Two electrical terminals sit on the steel lid of a bioreactor. One earths the lid; the other closes the circuit of a level probe, which senses when liquid touches it. Both take an ordinary 2 mm plug from above, with a pin up to 10 mm long.

Datum is the lid's centre and top face. The terminals stand at x = ±24, y = 122 mm, where the lid is 5 mm thick and tapped through M5 x 0.5. A 1 mm washer, 10 mm across, lies under each. The lid's underside is wiped clean, so nothing should project there.

A clamp nut with a 24 mm head turns at (0, 128), from 10 mm above the lid upward, and fingers must reach it. Currents are tiny, but contact with the lid must last through steam at 121 °C and ethanol. Quantity: 600 a year.

I make the terminal in one piece with its thread, so the current passes from plug to lid through a single screwed joint. Turned 316, passivated, keeps that joint from rusting in steam.

The threaded stub is 6 mm long. Less the washer's 1 mm, it ends flush with the lid's underside. The fine 0.5 mm pitch puts about nine threads into the 5 mm of lid, and its relief is only 1 mm long, so it lies within the washer.

The body is 16 mm across and 13 mm high. Its upper 8 mm has two flats 11 mm apart, for fingers or a spanner. It stays 4.7 mm clear of the clamp nut's head, whichever way the flats stop.

The 2 mm socket is 10 mm deep and takes the whole pin. It ends 3 mm above the shoulder, so it doesn't weaken the stub.

The part in CadQuery (millimetres):

```python
"""Earth post. Takes a 2 mm plug: one earths the lid, the other closes the level probe's circuit.

The origin is on the post's axis at its shoulder, which lies on the washer, 1 mm above the lid's top face; z points up.
"""

import cadquery as cq

POST_D, POST_H, POST_FLATS, POST_WING_H, POST_STUB, POST_SOCKET, POST_THREAD = 16, 13, 11, 8, 6, 10, (5, 0.5)


def stub(body, d, pitch, length):
    """A male thread from the body's underside to its tip, with relief and lead-in."""
    root, relief = d - 1.6 * pitch, 2 * pitch
    return (
        body.faces("<Z").workplane().circle(root / 2).extrude(relief)
        .faces("<Z").workplane().circle(d / 2).extrude(length - relief)
        .faces("<Z").edges().chamfer(0.7 * pitch)
    )


def wings(body, width, z0, root):
    """Two flats along X from z0 upward, for fingers or a spanner."""
    waste = (
        cq.Workplane("YZ", origin=(-20, 0, 0))
        .pushPoints([(width / 2 + 10, z0 + 20), (-width / 2 - 10, z0 + 20)])
        .rect(20, 40)
        .extrude(40)
        .edges("|X")
        .fillet(root)
    )
    return body.cut(waste)


post = cq.Workplane("XY").circle(POST_D / 2).extrude(POST_H).faces(">Z").edges().chamfer(2)
post = stub(post, *POST_THREAD, POST_STUB)
post = wings(post, POST_FLATS, POST_H - POST_WING_H, root=3)
post = post.faces(">Z").workplane(origin=(0, 0, POST_H)).hole(2, POST_SOCKET)

result = post
```
